We need the frame at the front of a survey drone's battery bay; 50 a year. Heights are above the ground, x from the centre line.

Below height 420 two shells are bonded to its rim; above, two removable hatches meet. Inside them it has 283 mm across at height 420, and from 254 to 497 in height. Two 6 mm sills, 20 wide, run through it along the shells, with their undersides at 417.

A 4 mm battery tray ends here in two tabs, 26 wide, at x ±22, underside at 285. Two 4 mm keels end in tenons 10 high, from 262 up, at x ±42. In a hard landing each tenon presses up or down with 280 N.

Leads pass in bundles of 20 at x ±93, height 436. Blocks for the hatch screws, 20 wide and 12 high, are bonded to both faces at the top. The bay is damp at times.

The frame has to hold the shells' shape, pass the leads and take four small joints. A ring of 6 mm plywood does all that. It is laser-cut, so every slot comes in one pass without a tool, and it is sealed against damp.

The rim follows the shells with 0.15 for glue at its front edge. It is cut square while the shells widen aft, so at the rear face the gap grows to about 0.8 at the sides and 1.3 at the bottom. It is therefore bonded with thickened epoxy, which fills that. The ring is about 26 wide, which gives the hatch blocks a face to bond to. At the bottom it is deeper: the window starts at 301, so 12 of wood remains above the tray's slots and about 8 below the keels'.

Under a tenon the pressure is 280 N / (4 x 6) = 12 MPa, which plywood bears over such a small area.

The slots have 0.3 of play for glue. The sills lie in notches open to the outside, so they go in from the side. That leaves less than 6 of ring inboard of each sill, and the bonded sill bridges this narrow place.

The model, in OpenSCAD:

```openscad
// Nose frame, lying flat: x from the centre line, y the height above the ground, z forward from its rear face.
// In the hull's table and functions y runs aft from the drone's nose, and z is the height.

$fn = 192;

BOND = 0.15;  // glue line
PLY = 6;
THIN_PLY = 4;
WATERLINE = 420;
BELLY_Z = 228;
HULL = [  // y, half width, keel, crown, widest line
    [0, 8, 426, 442, 434], [30, 39, 402, 455, 429], [90, 73, 362, 471, WATERLINE], [200, 111, 308, 488, WATERLINE],
    [370, 143, 252, 498, WATERLINE], [550, 157, BELLY_Z, 505, WATERLINE], [800, 166, BELLY_Z, 517, WATERLINE],
    [1100, 169, BELLY_Z, 530, WATERLINE], [1400, 157, BELLY_Z, 524, WATERLINE], [1570, 131, BELLY_Z, 506, WATERLINE],
    [1720, 102, 237, 487, WATERLINE], [1885, 67, 270, 462, WATERLINE]];
BELLY_FLAT = 0.36;  // share of the width that is flat
HULL_WALL = 1.2;
HATCH_Y = 370;
FRAME_WEB = 27;
SILL_WIDTH = 20;
TRAY_Z = 285;
TAB = 26;
TRAY_TABS = [-22, 22];
WINDOW_FOOT = TRAY_Z + 16;  // of the frames' windows
LEG_BLOCK = [80, 12, 15];
KEEL_T = 4;
KEEL_TENON = 10;
KEEL_X = (LEG_BLOCK[0] + KEEL_T) / 2;
KEEL_TENON_Z = 262;  // z of the tenons' foot

function rate(rows, i, j) = (rows[i + 1][j] - rows[i][j]) / (rows[i + 1][0] - rows[i][0]);

function slope(rows, i, j) =
    i == 0 ? rate(rows, 0, j) :
    i == len(rows) - 1 ? rate(rows, i - 1, j) :
    let (p = rate(rows, i - 1, j), q = rate(rows, i, j))
    p * q > 0 ? 2 * p * q / (p + q) : 0;

// The row at y, on smooth curves that pass through the given rows and never overshoot them.
function faired(rows, y) =
    let (
        k = max(0, min(len([for (row = rows) if (row[0] <= y) 1]) - 1, len(rows) - 2)),
        h = rows[k + 1][0] - rows[k][0],
        t = (y - rows[k][0]) / h
    )
    [for (j = [1:len(rows[0]) - 1])
        (1 + 2 * t) * pow(1 - t, 2) * rows[k][j]
        + t * pow(1 - t, 2) * h * slope(rows, k, j)
        + t * t * (3 - 2 * t) * rows[k + 1][j]
        + t * t * (t - 1) * h * slope(rows, k + 1, j)];

// The row at y of the surface that lies inset further in; ways says which way is inward for each size.
function inside_row(rows, y, inset, ways) =
    let (v = faired(rows, y), a = faired(rows, y - 1), b = faired(rows, y + 1))
    [for (i = [0:len(v) - 1]) v[i] + ways[i] * inset * norm([1, (b[i] - a[i]) / 2])];

// Half width, keel, crown and widest line.
function hull_row(y, inset = 0) = inside_row(HULL, y, inset, [-1, 1, -1, 0]);

function bezier(poles, t) =
    len(poles) == 1 ? poles[0] :
    bezier([for (i = [0:len(poles) - 2]) (1 - t) * poles[i] + t * poles[i + 1]], t);

// Points along a curve, without its last one.
function curve(poles) = [for (i = [0:$fn - 1]) bezier(poles, i / $fn)];

function deck_poles(row) =
    let (w = row[0], mid = row[3], h = row[2] - mid)
    [for (p = [[1, 0], [0.97, 0.64], [0.45, 1.28], [-0.45, 1.28], [-0.97, 0.64], [-1, 0]])
        [p[0] * w, mid + p[1] * h]];

// One side of the belly, from the widest line down to the flat.
function bilge_poles(row) =
    let (w = row[0], keel = row[1], mid = row[3], depth = mid - keel, flat = BELLY_FLAT * w)
    [[w, mid], [w - 0.035 * depth, mid - 0.62 * depth], [flat + 0.62 * (w - flat), keel], [flat, keel]];

module hull_section(y, inset = 0) {
    row = hull_row(y, inset);
    bilge = bilge_poles(row);
    polygon(concat(
        curve(deck_poles(row)),
        curve([for (p = bilge) [-p[0], p[1]]]),
        [[-bilge[3][0], bilge[3][1]]],
        curve([for (i = [3:-1:0]) bilge[i]])
    ));
}

// What fits inside the shells over a frame's whole thickness.
module frame_outline(y, inset, thickness = PLY) {
    fore = y - thickness / 2;
    aft = y + thickness / 2;
    hull_section(hull_row(fore)[0] <= hull_row(aft)[0] ? fore : aft, inset);
}

function sill_edge(y) = hull_row(y, HULL_WALL + BOND + 0.1)[0];

module window() {
    intersection() {
        frame_outline(HATCH_Y, FRAME_WEB);
        translate([-200, WINDOW_FOOT]) square([400, 600 - WINDOW_FOOT]);
    }
}

// A slot with its foot at z, and play all round.
module mortise(x, z, width, height) {
    translate([x, z + height / 2]) square([width + 0.3, height + 0.3], center = true);
}

notch = min(sill_edge(HATCH_Y - PLY / 2), sill_edge(HATCH_Y + PLY / 2)) - SILL_WIDTH - 0.05;

linear_extrude(PLY)
    difference() {
        frame_outline(HATCH_Y, HULL_WALL + BOND);
        window();
        for (x = [notch + 20, -notch - 20])
            translate([x, WATERLINE]) square([40, PLY + 0.2], center = true);
        for (x = TRAY_TABS)
            mortise(x, TRAY_Z, TAB, THIN_PLY);
        for (x = [-KEEL_X, KEEL_X])
            mortise(x, KEEL_TENON_Z, KEEL_T, KEEL_TENON);
    }
```
